Under the deck of our transport drone hang two battery sockets, a camera, a range sensor and their leads. They need a cover, 100 a year. Datum: the middle of the deck's underside, y to the tail.

It is held by four M4 x 12 screws into threaded spacers above the 2 mm deck, at (±66, ±100). The battery sockets, 24 x 44 mm, stand at (±22, 129) and reach 26 mm down; their mouths must stay open to plugs from below. A 3 mm servo lead comes up at (0, -30), and all leads leave through the deck at (0, -108).

Camera and sensor have 16 mm barrels, 24 mm long, with 20 mm flanges, and are glued in. Both look forward from about y = -200, the camera level, the sensor dipped 15 degrees. Stay within x = ±95 and y = -220 to 190, clear of legs, aerial and a button. Within these limits, screw heads up to 4 mm high stand under the deck: 7 mm wide at (0, ±22), 5.7 mm at (±22, 102) and (±22, 156), 7.6 mm at (±40, ±185) and 9.5 mm at (±83, ±146); the cover must miss them. It sheds rain and carries only itself, the camera and the sensor.

Bosses, a tilted seat and a forward snout in one thin shell would need a complicated mould. At 100 a year I print it in PA12 powder instead, with 2 mm walls.

The tray is 148 x 334 mm and 26 mm deep, so its floor is level with the sockets' mouths and a plug can be gripped freely. The two openings are 0.5 mm clear of the sockets all round. A 56 mm wide snout runs forward to y = -202 and holds the two barrels side by side in 16.2 mm holes, 26 mm apart. The sensor has a short boss cut at 15 degrees, which sets its dip without adjustment.

Each screw sits deep in a 13 mm boss with only 4 mm of nylon under its head. An M4 x 12 then passes 2 mm of deck and still has 6 mm of thread. Two low ribs across the floor join the bosses. The servo lead has its own slot.

CAD program (CadQuery, mm):

```python
"""Belly shell."""

import math
import cadquery as cq

CLEAR = {3: 3.4, 4: 4.5, 5: 5.5, 6: 6.6, 8: 9}
NYLON_PLAY = 0.2  # a hole's diameter over its barrel's
BELLY, BELLY_Y, BELLY_WALL, BELLY_R = (148, 334, 26), -5, 2, 24
BELLY_AT, BELLY_BOSS, BELLY_SEAT = (66, 100), 13, 4  # its screws go into four spacers above the deck
SNOUT_W, SNOUT_Y = 56, -202  # carries camera and range sensor forward under the nose
EYE_X, EYE_Z, EYE_D, EYE_FLANGE, SENSOR_DIP, SENSOR_BOSS = 13, 11, 16, 20, 15, 3.5
MAST_WAY = (4.4, 9)
LEAD_X = 22
PLUG_Y = 129
SERVO_LEAD_AT = (-30, -20)
PACK_SOCKET = (24, 44)


def posts(z, diameter, length):
    """Cylinders at the four belly screws, from z down."""
    return (
        cq.Workplane("XY", origin=(0, 0, z))
        .rarray(2 * BELLY_AT[0], 2 * BELLY_AT[1], 2, 2)
        .circle(diameter / 2)
        .extrude(-length)
    )


def barrel(point, way, diameter, length):
    """A cylinder that starts at a point and runs along way."""
    return cq.Workplane(cq.Plane(point, (1, 0, 0), way)).circle(diameter / 2).extrude(length)


SENSOR_WAY = (0, math.cos(math.radians(SENSOR_DIP)), math.sin(math.radians(SENSOR_DIP)))  # into the shell
CAMERA_SEAT = (-EYE_X, SNOUT_Y, EYE_Z - BELLY[2])
SENSOR_SEAT = (EYE_X, SNOUT_Y - SENSOR_BOSS, EYE_Z - BELLY[2])

wide, long, deep = BELLY
front = BELLY_Y - long / 2

snout = (
    cq.Workplane("XY")
    .center(0, SNOUT_Y / 2)
    .rect(SNOUT_W, -SNOUT_Y)
    .extrude(-deep)
    .edges("|Z")
    .fillet(4)
)
shell = (
    cq.Workplane("XY")
    .center(0, BELLY_Y)
    .rect(wide, long)
    .extrude(-deep)
    .edges("|Z")
    .fillet(BELLY_R)
    .union(snout)
)

# The inside corners between belly and snout
shell = (
    shell.edges("|Z")
    .edges(cq.selectors.BoxSelector((-SNOUT_W / 2 - 1, front - 1, -deep), (SNOUT_W / 2 + 1, front + 1, 0)))
    .fillet(8)
)
shell = shell.faces("<Z").edges().fillet(3)
shell = shell.faces(">Z").shell(-BELLY_WALL)

# Ribs and screw bosses
ribs = (
    cq.Workplane("XY", origin=(0, 0, 1 - deep))
    .pushPoints([(0, -BELLY_AT[1]), (0, BELLY_AT[1])])
    .box(wide - 2, 2, 6, centered=(True, True, False))
)
shell = (
    shell.union(ribs)
    .union(posts(0, BELLY_BOSS, deep - 1))
    .cut(posts(0, CLEAR[4], BELLY_SEAT))
    .cut(posts(-BELLY_SEAT, 8.4, deep))
)

# Range sensor and camera
shell = (
    shell.union(barrel(SENSOR_SEAT, SENSOR_WAY, EYE_FLANGE, 8))
    .cut(barrel(SENSOR_SEAT, SENSOR_WAY, EYE_D + NYLON_PLAY, 10))
    .cut(barrel(CAMERA_SEAT, (0, 1, 0), EYE_D + NYLON_PLAY, 5))
)

# Openings in the floor
sockets = (
    cq.Workplane("XY", origin=(0, 0, -deep))
    .pushPoints([(-LEAD_X, PLUG_Y), (LEAD_X, PLUG_Y)])
    .rect(PACK_SOCKET[0] + 1, PACK_SOCKET[1] + 1)
    .extrude(BELLY_WALL)
    .edges("|Z")
    .fillet(2.5)
)
lead_slot = (
    cq.Workplane("XY", origin=(0, 0, -deep))
    .center(0, SERVO_LEAD_AT[0])
    .slot2D(MAST_WAY[1], MAST_WAY[0], 90)
    .extrude(BELLY_WALL)
)

result = shell.cut(sockets).cut(lead_slot)
```
